When a machine's hood is locked, a steel tongue 18 mm wide hooks behind the edge of a plastic shell 4.1 mm thick, and this piece gives the tongue something hard to bear on. It sits on the shell's inner face, held by one M5 x 8 screw from outside, and that face ends 16.2 mm above the screw; the shut tongue's near face lies 8.2 mm behind that inner face at the screw's height and comes 0.32 mm closer for each millimetre further up. Someone may pull the locked hood with about 200 N, in a damp or dusty hall, and 300 machines are built a year.

The tongue slopes toward the shell, so the keeper can be thick and short or thin and tall. I choose 3 mm plate. The tongue's gap is down to 3 mm at 16 mm above the screw, so the plate ends there and its top rear edge takes the tongue. Lower down, the tongue stands clear of the screw's tip.

A pull on the hood presses the keeper against the shell, so its screw only holds it in place. An M5 thread cut straight in the 3 mm is enough, and no loose nut is needed behind the wall.

The piece is S235, laser-cut to 16 x 23 mm, tumbled so that its edges don't cut the plastic, and zinc-plated, since the tongue would rub paint off. With one screw, only friction keeps it from turning.

The model, in FreeCAD:

```python
"""Lock keeper. The lock's tongue bears on it, behind the shell's lip.

The origin lies on the screw's axis, at the shell's inner face; y points up along the shell, z outward.
"""

import FreeCAD as App
import Part
from FreeCAD import Vector

KEEPER_T = 3

plate = Part.makeBox(16, 23, KEEPER_T, Vector(-8, -7, -KEEPER_T))
corners = [e for e in plate.Edges if abs(e.CenterOfMass.z + KEEPER_T / 2) < 1e-6]
plate = plate.makeFillet(2, corners)

hole = Part.makeCylinder(5 / 2, KEEPER_T, Vector(0, 0, -KEEPER_T))

result = plate.cut(hole)
Part.show(result)
```
